Tilting ±120° between two cheeks whose inner faces stand 60.5 mm either side of its mid-plane, this link carries the last joint of a robot. From the mid-plane, a reducer's 63 mm output face lies at 44 mm (eight M6 threads on a 38 mm circle, two 6 mm dowels on 52 mm) with its fixed 86 mm case reaching in to 48 mm, and a bearing ring with a 54 mm spigot and six M4 screws on 64 mm seats at 56 mm on the other side; the last joint's housing, with a 106 mm spigot and M6 screws on a 90 mm square, seats 77 mm ahead of the tilt axis, and its 60 mm square motor reaches 42 mm behind that axis, with plugs that stand out to 41 mm from the mid-plane on the ring's side, where the cable comes in through the ring. With the link straight, a 5 mm pin through the cheek on that side, 56 mm ahead of the tilt axis, holds it at zero. The fork leaves 75 mm radius free behind, and at full tilt its wall lies 64 mm beside the centre line; torque is 87 N m, 204 at peak, and 300 a year are needed.

The motor fills the middle, so the body is a shell round it: sand cast in A356-T6 with one core, then bored from three sides. At this volume, milling such a hollow from solid would waste most of the block.

It is 116 mm wide, 2.5 mm clear of each cheek. Its rear is round, at 63 mm radius, and its flanks narrow toward the front, which leaves at least 3 mm to the fork at full tilt.

On the reducer's side a 90 mm recess clears the fixed case. The output bolts to a 5 mm web, and its screws are reached through the 54 mm hole opposite. Eight M6 at about 10 kN grip with 8 × 10,000 × 0.15 × 0.019 = 228 N m, more than the 204 N m peak. The pilot centres the output, so the dowels stand in slots drawn out along the radius and back up the grip only in rotation.

The part in build123d (millimetres):

```python
"""Wrist body."""

import math
from functools import cache
from typing import NamedTuple
from build123d import *

DRAFT = math.tan(math.radians(1.3))
STOCK = 3  # on cast faces that are machined
PLAY = 0.03


class Thread(NamedTuple):
    pitch: float
    clearance: float
    head: float
    key: float
    sunk: float


METRIC = {
    3: Thread(0.5, 3.4, 5.5, 2.5, 6),
    4: Thread(0.7, 4.5, 7, 3, 8),
    5: Thread(0.8, 5.5, 8.5, 4, 10),
    6: Thread(1, 6.6, 10, 5, 12),
    8: Thread(1.25, 9, 13, 6, 16),
    10: Thread(1.5, 11, 16, 8, 20),
    12: Thread(1.75, 13.5, 18, 10, 20),
}
POINT = math.tan(math.radians(20))  # of a 140 degree drill


def polar(r, degrees):
    return r * math.cos(math.radians(degrees)), r * math.sin(math.radians(degrees))


def ring_of(d, count, start=0):
    return [polar(d / 2, start + 360 * k / count) for k in range(count)]


def grid(xs, ys):
    return [(x, y) for x in xs for y in ys]


def disc(d, x=0, y=0):
    return [(x, y, d / 2)]


def oblong(x0, x1, y0, y1, r):
    return [(x1 - r, y0 + r, r), (x1 - r, y1 - r, r), (x0 + r, y1 - r, r), (x0 + r, y0 + r, r)]


def arcs(outline, inset=0):
    """An outline is a band laid anticlockwise round circles (x, y, r). Gives each arc: centre, radius, and the outward direction at both ends."""
    pairs = zip(outline, outline[1:] + outline)
    out = [math.degrees(math.atan2(v - y, u - x) - math.acos((r - s) / math.hypot(u - x, v - y))) for (x, y, r), (u, v, s) in pairs]
    return [(x, y, r - inset, a, a + (b - a) % 360 - 360 * (r < 0)) for (x, y, r), a, b in zip(outline, out[-1:] + out, out)]


def wire(outline, at=Plane.XY, inset=0):
    if len(outline) == 1:
        x, y, r = outline[0]
        return Wire.make_circle(r - inset, shifted(at, x, y))
    spans = [[at.from_local_coords(Vector(x, y) + Vector(polar(r, t))) for t in (a, (a + b) / 2, b)] for x, y, r, a, b in arcs(outline, inset)]
    return Wire([e for s, t in zip(spans, spans[1:] + spans) for e in (Edge.make_three_point_arc(*s), Edge.make_line(s[2], t[0]))])


def sketch(outline, at=Plane.XY, inset=0):
    return Face(wire(outline, at, inset))


def prism(outline, at, height, inset=0):
    return Solid.extrude(sketch(outline, at, inset), at.z_dir * height)


def turned(profile, at=Plane.XY):
    """A solid of revolution about the plane's z, from (radius, z) corners."""
    section = Face(Wire.make_polygon([at.from_local_coords((r, 0, z)) for r, z in profile]))
    return Solid.revolve(section, 360, Axis(at.origin, at.z_dir))


def steps(*rows):
    """Corners of a stepped shaft or bore, from (diameter, z from, z to)."""
    return [(d / 2, z) for d, *ends in rows for z in ends]


def shifted(at, x, y, z=0):
    return Plane(at.from_local_coords((x, y, z)), at.x_dir, at.z_dir)


def near(y, x=0, z=0):
    """A face that looks toward -y; its x and y are the link's x and z."""
    return Plane((x, y, z), (1, 0, 0), (0, -1, 0))


def far(y, x=0, z=0):
    """A face that looks toward +y; its x and y are the link's x and -z."""
    return Plane((x, y, z), (1, 0, 0), (0, 1, 0))


def slab(outline, y0, y1, parting=0, edges=(0, 0), inset=0, draft=DRAFT):
    """A side outline from y0 to y1, drafted away from the parting, with its two rims rounded."""
    ys = [y0, parting, y1] if y0 < parting < y1 else [y0, y1]
    widest = min(max(parting, y0), y1)
    solid = Solid.make_loft([wire(outline, near(y), inset + draft * abs(y - widest)) for y in ys], ruled=True)
    for y, r in zip((y0, y1), edges):
        if r:
            solid = solid.fillet(r, [e for e in solid.edges() if abs((e @ 0.3).Y - y) < 1e-4 and abs((e @ 0.7).Y - y) < 1e-4])
    return solid


class Facing(NamedTuple):
    """An open flat face."""
    name: str
    at: Plane
    outline: list
    stock: float = STOCK

    def cutters(self):
        return [prism(self.outline, self.at, self.stock + 1)]


class Pocket(NamedTuple):
    name: str
    at: Plane
    outline: list
    depth: float

    def cutters(self):
        return [prism(self.outline, self.at, -self.depth)]


class Bore(NamedTuple):
    """A round seat with a flat floor. lead: its chamfer; cored: the hole that is there already."""
    name: str
    at: Plane
    d: float
    depth: float
    lead: float = 0
    cored: float = 0

    def cutters(self):
        mouth = [(self.d / 2 + self.lead, 0), (self.d / 2, -self.lead)] if self.lead else [(self.d / 2, 0)]
        return [turned([(0, 0), *mouth, (self.d / 2, -self.depth), (0, -self.depth)], self.at)]


class Holes(NamedTuple):
    """Drilled holes. sunk: diameter and depth of a counterbore."""
    name: str
    at: Plane
    spots: list
    d: float
    depth: float
    sunk: tuple = ()
    reamed: bool = False

    def cutters(self):
        rows = [(self.sunk[0], 0, -self.sunk[1]), (self.d, -self.sunk[1], -self.depth)] if self.sunk else [(self.d, 0, -self.depth)]
        if self.reamed:
            rows.append((self.d - 0.2, -self.depth, -self.depth - 1))
        profile = [(0, 0), *steps(*rows), (0, rows[-1][2] - rows[-1][0] / 2 * POINT)]
        return [turned(profile, shifted(self.at, *spot)) for spot in self.spots]


class Tapped(NamedTuple):
    """Threaded holes; the tap drill goes three pitches further, or to drilled."""
    name: str
    at: Plane
    spots: list
    m: float
    depth: float
    fine: float = 0
    drilled: float = 0

    @property
    def pitch(self):
        return self.fine or METRIC[self.m].pitch

    @property
    def core(self):
        return round(self.m - self.pitch + 0.01, 1), self.drilled or self.depth + 3 * self.pitch

    def cutters(self):
        d, deep = self.core
        profile = [(0, 0), *steps((self.m, 0, -self.depth), (d, -self.depth, -deep)), (0, -deep - d / 2 * POINT)]
        return [turned(profile, shifted(self.at, *spot)) for spot in self.spots]

    def threads(self):
        ends = [[list(self.at.from_local_coords((*spot, z))) for z in (0, -self.depth)] for spot in self.spots]
        return [{"male": False, "d": self.m, "pitch": self.pitch, "from": a, "to": b} for a, b in ends]


def dowel_slot(name, at, spot, d, depth):
    """The pilot centres the piece and the dowel only clocks it, so its hole is drawn out 0.5 toward the axis and away."""
    r, angle = math.hypot(*spot), math.degrees(math.atan2(spot[1], spot[0]))
    return Pocket(name, at, [(*polar(r + out, angle), (d + PLAY) / 2) for out in (-0.5, 0.5)], depth)


def screw_holes(name, at, spots, m, depth, sunk=0):
    return Holes(name, at, spots, METRIC[m].clearance, depth, (METRIC[m].sunk, sunk) if sunk else ())


def cut(*features):
    """Takes the features out of the part that is being built."""
    for feature in features:
        add(feature.cutters(), mode=Mode.SUBTRACT)


BEND_OUT_Y = 44
SW25_OUT = 63
SW25_BODY = 86
SW25_OUT_SPOTS = ring_of(38, 8, 22.5)
SW25_DOWELS = ring_of(52, 2)
BEND_ZERO = (-56, 0)  # with the wrist straight, a 5 mm pin passes through the cheek into the wrist body; at other times a plug closes the hole
WRIST_R, WRIST_HALF, WRIST_NOSE, RING_SEAT_Y, RING_HOLE = 62, 58, 77, -56, 54
WRIST_SIDE = [(0, 0, WRIST_R + 1), (-WRIST_NOSE - 4, WRIST_HALF - 12, 13), (-WRIST_NOSE - 4, 12 - WRIST_HALF, 13)]
WRIST_FACE = Plane((-WRIST_NOSE, 0, 0), (0, 0, -1), (-1, 0, 0))
ADAPTER_SPOTS, ADAPTER_PILOT, RING_SPOTS, BEND_WEB = grid((-45, 45), (-45, 45)), 106, ring_of(64, 6), 5


@cache
def wrist_skin():
    return slab(WRIST_SIDE, -WRIST_HALF, WRIST_HALF, edges=(11, 11)) & slab(oblong(-WRIST_NOSE - 4.5, 90, -90, 90, 5), -70, 70)


@cache
def wrist_room():
    with BuildPart() as room:
        add(slab([(0, 0, 51), (-54, 26, 12), (-54, -26, 12)], -44, 33, edges=(6, 6)))
        add(slab(oblong(-WRIST_NOSE - 35, -40, -35, 35, 4), -42.5, 32, edges=(2, 2)))
        add(slab(disc(RING_HOLE - 2 * STOCK), -WRIST_HALF - 25, -30))
    return room.part


WRIST_FAR = [
    Bore("room for the reducer", far(WRIST_HALF), SW25_BODY + 4, WRIST_HALF - BEND_OUT_Y - 3),
    Bore("output pilot H7", far(BEND_OUT_Y + 3), SW25_OUT, 3, 0.5),
    screw_holes("output screws", far(BEND_OUT_Y), SW25_OUT_SPOTS, 6, 12),
    *[dowel_slot("slot for an output dowel", far(BEND_OUT_Y), spot, 6, 12) for spot in SW25_DOWELS],
]
WRIST_NEAR = [
    Bore("ring seat", near(-WRIST_HALF), 88, WRIST_HALF + RING_SEAT_Y, cored=44),
    Bore("ring pilot H7", near(RING_SEAT_Y), RING_HOLE, 14, 0.5, 44),
    Bore("screw seat", near(32), 52, BEND_OUT_Y - BEND_WEB - 32),
    Tapped("ring screws", near(RING_SEAT_Y), RING_SPOTS, 4, 14),
    Holes("zero pin", near(-WRIST_HALF), [BEND_ZERO], 5, 8, reamed=True),
]
WRIST_FRONT = [
    Facing("nose", WRIST_FACE, oblong(-66, 66, -60, 60, 2), 5),
    Bore("adapter pilot H7", WRIST_FACE, ADAPTER_PILOT, 5, 0.5, 60),
    Tapped("adapter screws", WRIST_FACE, ADAPTER_SPOTS, 6, 16),
]

with BuildPart() as wrist:
    add(wrist_skin())
    add(wrist_room(), mode=Mode.SUBTRACT)
    cut(*WRIST_FAR, *WRIST_NEAR, *WRIST_FRONT)

result = wrist.part
```
